Nine balls of 9.525 mm must stay 40 degrees apart on a 46 mm pitch circle while they roll between two bearing rings. Two identical pieces, one from each side, meet in the ball plane and are joined for good after the balls are in; design that piece, 40,000 a year. The inner ring's land is 40.2 mm across and the outer ring's bore 52 mm, and the cage should touch neither. Measured from the ball plane, the seals start at 6.3 mm, but between 41.6 and 42.2 mm diameter their rubber comes in to 5.7 mm. The shaft turns at 1,500 rpm, which carries the cage round at about 600 rpm in lithium grease, from -10 °C upward.

The loads are small and the number is high, so each half is pressed from 0.76 mm DC01 strip: blanked, waved, annealed, struck to shape, trimmed and pierced.

Nine round domes fit the balls with 0.1 mm of play. The balls therefore guide the cage. Its band, 41.2 to 50.8 mm across, stays 0.5 mm off the inner ring and 0.6 mm off the outer, more than that play.

The domes rise 5.6 mm from the ball plane at the pitch circle, 0.7 mm short of the seals. They fall away towards the bore, where the rubber comes closer.

Flats between the domes carry 1.5 mm holes for 1.4 mm rivets. Each flat is about 3.6 mm long at the pitch circle, enough for a 2.45 mm rivet head. The bends have a 0.8 mm radius, so the strip isn't creased where dome meets flat.

The model, in CadQuery:

```python
"""Cage half."""

import cadquery as cq

BALLS, BALL_D, PITCH_D = 9, 9.525, 46
CAGE_T, CAGE_W, POCKET_PLAY, CAGE_BEND_R = 0.76, 4.8, 0.1, 0.8
RIVET_HOLE = 1.5
BALL_STEP = 360 / BALLS
BALL_ANGLES = [270 + k * BALL_STEP for k in range(BALLS)]
RIVET_ANGLES = [a + BALL_STEP / 2 for a in BALL_ANGLES]


def cage_form(lift):
    """All that lies under the cage's sheet at that height above its mating face."""
    dome = BALL_D / 2 + POCKET_PLAY + lift
    domes = cq.Workplane("XY").polarArray(PITCH_D / 2, BALL_ANGLES[0], 360, BALLS).sphere(dome)
    return (
        cq.Workplane("XY", origin=(0, 0, lift))
        .circle(PITCH_D * 0.8)
        .extrude(-BALL_D)
        .union(domes)
        .edges("%CIRCLE")
        .filter(lambda e: abs(e.Center().z - lift) < 1e-3 and e.radius() < BALL_D)
        .fillet(CAGE_BEND_R + CAGE_T - lift)
    )


rivet_holes = (
    cq.Workplane("XY")
    .polarArray(PITCH_D / 2, RIVET_ANGLES[0], 360, BALLS)
    .circle(RIVET_HOLE / 2)
    .extrude(BALL_D, both=True)
)

cage = (
    cq.Workplane("XY")
    .circle((PITCH_D + CAGE_W) / 2)
    .circle((PITCH_D - CAGE_W) / 2)
    .extrude(BALL_D)
    .intersect(cage_form(CAGE_T))
    .cut(cage_form(0))
    .cut(rivet_holes)
)

result = cage
```
